One motor drives two geared arms, left and right of a hand. This shaft links them and must keep them in step. Levels are measured from the middle of the device, left negative.

- Main bushes, 6 mm bore: −55.5 to −51.5 and 58.4 to 62.4.
- End bushes, 4.04 mm bore, in the covers: 65.8 to 67.8 on both sides.
- Gears with a 6 mm bore and two flats 4.5 mm apart: a driven wheel from −55.7 outward, and a pinion at 62.6 to 65.6 on each side. All flats must lie in one direction.
- A position sensor's 6 mm collar, 48 to 52, held by an M2 set screw square to those flats.
- The right arm, already built, is pushed over the shaft's end.
- Torque to the right pinion: 0.86 N m moving, 1.0 N m standing still. Motion: 315° back and forth, below 4 rpm.
- Greased, indoors. 1,000 a year.

Staying in step is a matter of twist and of play at the flats. Between the driven wheel and the right pinion lie 118 mm of shaft. At 0.86 N m a 5.96 mm steel round twists 860 x 118 / (80,000 x 124) = 0.010 rad, or 0.6°. The shaft's flats are 4.46 mm apart and reach 1.98 mm to each side of the middle, so in a 4.5 mm bore each pinion can turn 0.02 / 1.98 = 0.010 rad, or 0.6°, either way. That puts the two pinions up to 1.2° out of step before any twist, and 1.8° with it. Only while both are loaded the same way does twist alone count. Where the flats are cut, the 4.46 mm round that remains inside them sees at most about 57 MPa, at 1.0 N m.

The body is 5.96 mm, to slide in 6 mm bores. At each end it steps down to a 3.96 mm journal, 2 mm long, so the pinions are held on both sides and not overhung. The shaft is 135.2 mm long overall.

The flats are open toward both ends, so gears slide on from outside, and they are milled in one direction for timing. A shallow flat under the sensor's set screw lies parallel to them. Chamfers of 0.3 mm lead the end into the right arm.

Steel 42CrMo4, bought heat-treated, needs no hardening afterwards. The shaft is turned, milled, ground for its bushes and phosphated.

The model, in build123d:

```python
"""Cross shaft."""

import math
from build123d import *

LEFT, RIGHT = -1, 1
SLIP = 0.04  # comes off a shaft that slides in its hole
ARM_GEAR_W = 3
GEAR_EDGE = 0.3
SHAFT_D, SHAFT_FLATS = 6, 4.5
JOURNAL_D = 4
JOURNAL_BUSH_L = 2
ARM_FLOOR = 62.4
ARM_IN = 61
DRUM_FLOOR = 55.5
DRUM_IN = 54
ARM_GEAR_LEVEL = ARM_FLOOR + 0.2
TRANSFER_LEVEL = DRUM_FLOOR + 0.2
PLATE_T = 4
PLATE_X = {LEFT: -DRUM_IN, RIGHT: ARM_IN - PLATE_T}
SENSOR_T = 4.5
SENSOR_GAP = 0.5
COLLAR_L = 4
SENSOR_FLAT = 0.4
SENSOR_X = PLATE_X[RIGHT] - SENSOR_GAP - SENSOR_T
SET_SCREW_X = SENSOR_X - COLLAR_L / 2


def rise(sketch, start, end, draft=0, mode=Mode.ADD):
    """Extrudes a sketch from one height to another; with draft it narrows on the way."""
    extrude(Plane.XY.offset(start) * sketch, amount=abs(end - start), dir=(0, 0, end - start), taper=draft, mode=mode)


def rounds(points, d, start, end, draft=0, mode=Mode.ADD):
    """Round bosses, or with Mode.SUBTRACT holes, from one height to another."""
    for x, y in points:
        with Locations(Plane((x, y, start), z_dir=(0, 0, end - start))):
            h, base = abs(end - start), (Align.CENTER, Align.CENTER, Align.MIN)
            if draft:
                Cone(d / 2, d / 2 - h * math.tan(math.radians(draft)), h, align=base, mode=mode)
            else:
                Cylinder(d / 2, h, align=base, mode=mode)


def span(x0, x1, y0, y1, radius=0):
    with BuildSketch() as outline, Locations(((x0 + x1) / 2, (y0 + y1) / 2)):
        RectangleRounded(x1 - x0, y1 - y0, radius) if radius else Rectangle(x1 - x0, y1 - y0)
    return outline.sketch


ORIGIN = [(0, 0)]


def shaft_flats(across, start, end):
    half = (across - SLIP) / 2
    for y0, y1 in ((half, across), (-across, -half)):
        rise(span(-across, across, y0, y1), start, end, mode=Mode.SUBTRACT)


SHAFT_SHOULDER = ARM_GEAR_LEVEL + ARM_GEAR_W
SHAFT_END = SHAFT_SHOULDER + JOURNAL_BUSH_L
SHAFT_SEATS = [(-SHAFT_END, -TRANSFER_LEVEL), (ARM_GEAR_LEVEL, SHAFT_END)]

with BuildPart() as shaft:
    rounds(ORIGIN, SHAFT_D - SLIP, -SHAFT_SHOULDER, SHAFT_SHOULDER)
    chamfer(shaft.edges().filter_by(GeomType.CIRCLE), GEAR_EDGE)
    rounds(ORIGIN, JOURNAL_D - SLIP, -SHAFT_END, SHAFT_END)
    chamfer([shaft.edges().group_by(Axis.Z)[k][0] for k in (0, -1)], GEAR_EDGE)
    for start, end in SHAFT_SEATS:
        shaft_flats(SHAFT_FLATS, start, end)
    rise(span(-3, 3, SHAFT_D / 2 - SENSOR_FLAT, SHAFT_D), SET_SCREW_X - COLLAR_L / 2, SET_SCREW_X + COLLAR_L / 2, mode=Mode.SUBTRACT)

result = shaft.part
```
